- Carries two free rollers that press a 15 mm push rod into driven rollers below.
- Datum: the rod's axis, at the front face of the feed housing. The housing's top is 16 above the axis; a step 22 high fills the first 20 back.
- Rollers: Ø40, on 8 mm shafts 24 above the axis, 68.7 and 116.7 back. Hubs reach 17 right and 10 left. Bushes: Ø10 outside, 14 long behind their flanges.
- Springs: two, Ø16 and 20.5 long, 480 N each, 29 right and 22 left, 92.7 back, on M6 screws from the housing.
- Guides: two 6 mm dowels standing 16 proud, 27 right at 48 back and 20 left at 143 back.
- All spring force must reach the rod, also after 1 mm of wear.
- A Ø10 probe reads the second shaft's left end. Its plug stands on the housing, 27 left and 36 back, and reaches 38.5 above the axis.
- Room: 100 wide, up to 60 above the axis. Below 18 it is 90 wide, between two side plates.
- Sewage. 60 a year.

If the lid sat on the housing, the housing would take part of the springs' force. Its underside therefore floats 2 mm above it, and two 6.1 mm holes let it slide on the dowels.

I mill it from an aluminium 6061 billet, 89 wide and 138 long. One channel, 29 wide, takes both rollers and leaves 1 mm over them under a 2 mm roof. The Ø10 bores for shafts and bushes enter from the left only and end blind on the right. Both bush seats of a roller are thus reamed in line, and the second bore also holds the probe.

The springs stand in 18.5 mm wells between the rollers, on a 2.5 mm floor. It sees 480 / (π × 18.5 × 2.5) = 3.3 MPa in shear. Bending is worse: the spring's 3 mm wire presses 2.75 mm inside the well's wall, which gives at most 6 × 480 × 2.75 / (π × 18.5 × 2.5²) = 22 MPa. 6061-T6 yields at about 275 MPa, so the floor holds. A pocket under the left side takes the probe's plug and lead.

The part in FreeCAD (millimetres):

```python
"""Feed lid."""

import math

import FreeCAD as App
import Part
from FreeCAD import Vector


def centres(one, other):
    """The distance between two gears in mesh."""
    return one[0] * (one[1] + other[1]) / 2


SMALL_GEAR, FEED_PINION = (1, 24, 8, 0.06), (1, 18, 8, 0.06)
SMALL_STEP = SMALL_GEAR[0] * SMALL_GEAR[1]
FEED_LENGTH = 160
FEED_TOP = 16
FEED_LID_TOP = 47
ROLLER_Z = 24
FEED_Z = 24.5
FEED_MOTOR = (-13, -28)
FEED_INPUT = (24, FEED_MOTOR[1])
FEED_TRAIN = [(FEED_INPUT[0] + math.sqrt(centres(FEED_PINION, SMALL_GEAR) ** 2 - (FEED_INPUT[1] + FEED_Z) ** 2) + k * SMALL_STEP, -FEED_Z) for k in range(4)]
FEED_IDLERS, FEED_ROLLERS = FEED_TRAIN[0::2], FEED_TRAIN[1::2]
PINCH_ROLLERS = [(y, ROLLER_Z) for y, _ in FEED_ROLLERS]
LID_CHANNEL = (-18, 11, 43, 141)
PINCH_SHAFT = (-33, 26)
ENCODER_WAY = (27, 36)
ENCODER_LANE = 36.5
PINCH_SPRINGS = [(-29, FEED_IDLERS[1][0]), (22, FEED_IDLERS[1][0])]
SPRING_SEAT = 20.5
SPRING_D = 16
LID_FLOAT, LID_DOWELS = 2, [(-27, 48), (20, 143)]  # the lid stands clear of the housing, so that all of the springs' force is on the rod
DRILL_POINT = 140


def rect(u0, u1, v0, v1, radius):
    return [(u0, v0, radius), (u1, v0, radius), (u1, v1, radius), (u0, v1, radius)]


def sketch(level, corners):
    """A level face through corners (x, y, radius)."""
    spots = [Vector(x, y, level) for x, y, _ in corners]
    turns = []
    for k, here in enumerate(spots):
        radius = corners[k][2]
        back = (spots[k - 1] - here).normalize()
        ahead = (spots[(k + 1) % len(spots)] - here).normalize()
        half = back.getAngle(ahead) / 2
        run = radius / math.tan(half)
        crown = here + (back + ahead).normalize() * (radius / math.sin(half) - radius)
        turns.append((here + back * run, crown, here + ahead * run))
    edges = []
    for k, (start, crown, end) in enumerate(turns):
        edges.append(Part.LineSegment(turns[k - 1][2], start).toShape())
        edges.append(Part.Arc(start, crown, end).toShape())
    return Part.Face(Part.Wire(edges))


def drill(place, way, diameter, depth):
    """A drilled hole's tool, from its mouth along way to the drill's tip."""
    tip = diameter / 2 / math.tan(math.radians(DRILL_POINT / 2))
    shank = Part.makeCylinder(diameter / 2, depth, place, way)
    return shank.fuse(Part.makeCone(diameter / 2, 0, tip, place + way * depth, way))


under = FEED_TOP + LID_FLOAT
profile = Part.makePolygon([
    Vector(-44.5, 22, under),
    Vector(44.5, 22, under),
    Vector(44.5, 22, FEED_LID_TOP - 9),
    Vector(44.5 - 9, 22, FEED_LID_TOP),
    Vector(-44.5 + 9, 22, FEED_LID_TOP),
    Vector(-44.5, 22, FEED_LID_TOP - 9),
    Vector(-44.5, 22, under),
])
part = Part.Face(profile).extrude(Vector(0, FEED_LENGTH - 22, 0))
part = part.cut(sketch(under, rect(*LID_CHANNEL, 6.5)).extrude(Vector(0, 0, FEED_LID_TOP - 2 - under)))
for y, z in PINCH_ROLLERS:
    part = part.cut(drill(Vector(44.5, y, z), Vector(-1, 0, 0), 10, 45.5 - PINCH_SHAFT[0]))
for x, y in PINCH_SPRINGS:
    part = part.cut(Part.makeCylinder((SPRING_D + 2.5) / 2, FEED_LID_TOP - SPRING_SEAT, Vector(x, y, SPRING_SEAT)))
    part = part.cut(Part.makeCylinder(6.6 / 2, SPRING_SEAT - under, Vector(x, y, under)))
for x, y in LID_DOWELS:
    part = part.cut(drill(Vector(x, y, under), Vector(0, 0, 1), 6.1, 18))
(x, y), near, far, end = ENCODER_WAY, ENCODER_LANE - 3.5, ENCODER_LANE + 3.5, PINCH_ROLLERS[1][0] + 9  # the encoder's plug and lead lie under the lid
way = sketch(under, [(x - 8, y - 8, 4), (far, y - 8, 4), (far, end, 3.4), (near, end, 3.4), (near, y + 25, 2), (x - 8, y + 25, 4)])
part = part.cut(way.extrude(Vector(0, 0, 23.5)))

result = part.removeSplitter()
Part.show(result)
```
